Mains, gas and the power switch of an incubator enter through one panel, which closes a 363 x 59 mm opening in a 1 mm steel wall and must not give way when a gas tube is pushed on with 50 N. Measured in mm back/up from the opening's lower front corner, it is screwed to the wall at -7/30 and 370/30, and carries M10 hose barbs at 12/22 and 206/17, an upright snap-in rocker switch with a 30 x 22 mm body at 57/26, an M12 fuse holder with flats 11 mm apart at 108/22, a C14 inlet lying lengthwise at 284/34, and M4 earth terminals at 269/9 and 299/9. Outside, the recess leaves 16 mm beyond each end of the opening; 2,000 panels a year are needed.

Only the two ends of this panel rest on the wall, with 377 mm between the screws. A flat 1 mm strip would bend by centimetres under 50 N. I fold 12 mm flanges along both long edges, and they pass into the opening with 1 mm of room. The section then has about 800 mm⁴, and sags 50 x 377³ / (48 x 205,000 x 800) = 0.3 mm before the cut-outs are counted.

Beyond the flanges a flat ear of 15 mm at each end lies on the wall and takes a screw.

Galvanised steel suits the earth terminals, as zinc conducts and no paint has to be masked. The panel is laser cut, since it has many different openings, and then folded.

The switch snaps into 30.2 x 22.2 mm and the inlet into 27.4 x 20 mm. The fuse holder's hole has two flats, so the holder can't turn when its cap is twisted. Two spare 10 mm holes are included.

The model, in FreeCAD:

```python
"""Service panel, in the incubator's own axes: x points out of the wall, y back and z up.
The opening's lower front corner, on the wall's outer face, is at (345, 136, 32)."""

import FreeCAD as App
import Part
from FreeCAD import Vector

SHEET = 1
DECK_X = 345
RECESS_Y = (120, 515)
CLEAR = 4.5
FUSE_FLATS = (12, 11)
PANEL_X = DECK_X + SHEET
SAMPLE, ROCKER, FUSE, GAS_IN, MAINS = (148, 54), (193, 58), (244, 54), (342, 49), (420, 66)
SPARES, SPARE_HOLE = [(300, 63), (GAS_IN[0], 78)], 10
WINDOW_Y, WINDOW_LOW, WINDOW_HIGH = (RECESS_Y[0] + 16, RECESS_Y[1] - 16), 32, 91  # the opening in the wall


def on_panel(*spots):
    return [Vector(PANEL_X, y, z) for y, z in spots]


PANEL_SCREWS = on_panel((RECESS_Y[0] + 9, 62), (RECESS_Y[1] - 9, 62))
EARTH_SCREWS = on_panel((MAINS[0] - 15, 41), (MAINS[0] + 15, 41))


def block(x0, x1, y0, y1, z0, z1):
    return Part.makeBox(x1 - x0, y1 - y0, z1 - z0, Vector(x0, y0, z0))


def drill(places, d, depth=6):
    return [Part.makeCylinder(d / 2, depth, place, Vector(-1, 0, 0)) for place in places]


def double_d(place, d, flats):
    """A hole with two flats, for a fitting that must not turn."""
    hole = Part.makeCylinder(d / 2 + 0.1, 6, place - Vector(3, 0, 0), Vector(1, 0, 0))
    return hole.common(cutout(place, flats + 0.2, 2 * d, 6))


def cutout(place, height, width, depth=4):
    corner = place - Vector(depth / 2, width / 2, height / 2)
    return Part.makeBox(depth, width, height, corner)


def rounded(x0, x1, y0, y1, z0, z1, r):
    """A block with its two edges along y at x1 rounded."""
    b = block(x0, x1, y0, y1, z0, z1)
    edges = [e for e in b.Edges
             if abs(e.CenterOfMass.x - x1) < 0.01 and y0 + 0.01 < e.CenterOfMass.y < y1 - 0.01]
    return b.makeFillet(r, edges)


def fold(x0, x1, z0, z1, start, end, t=SHEET, r=None):
    """A bent strip from start to end along y, with its web at x1 and its flanges towards x0. r is the inside radius."""
    r = r or t
    outside = rounded(x0, x1, start, end, z0, z1, r + t)
    inside = rounded(x0, x1 - t, start, end, z0 + t, z1 - t, r)
    return outside.cut(inside)


low, high, x = WINDOW_LOW + 1, WINDOW_HIGH - 1, PANEL_X - 12  # flanges through the wall's opening bear the pull of the plug
panel = fold(x, PANEL_X, low, high, WINDOW_Y[0] + 1, WINDOW_Y[1] - 1)
panel = panel.fuse(block(DECK_X, PANEL_X, RECESS_Y[0] + 2, RECESS_Y[1] - 2, low + 2, high - 2)).removeSplitter()

holes = drill(PANEL_SCREWS + EARTH_SCREWS, CLEAR)
holes += drill(on_panel(SAMPLE, GAS_IN), 10.5)
holes += drill(on_panel(*SPARES), SPARE_HOLE)
holes.append(double_d(*on_panel(FUSE), *FUSE_FLATS))
holes.append(cutout(*on_panel(ROCKER), 30.2, 22.2))
holes.append(cutout(*on_panel(MAINS), 20, 27.4))  # IEC 60320 C14 snap-in cut-out

result = panel.cut(holes).removeSplitter()
Part.show(result)
```
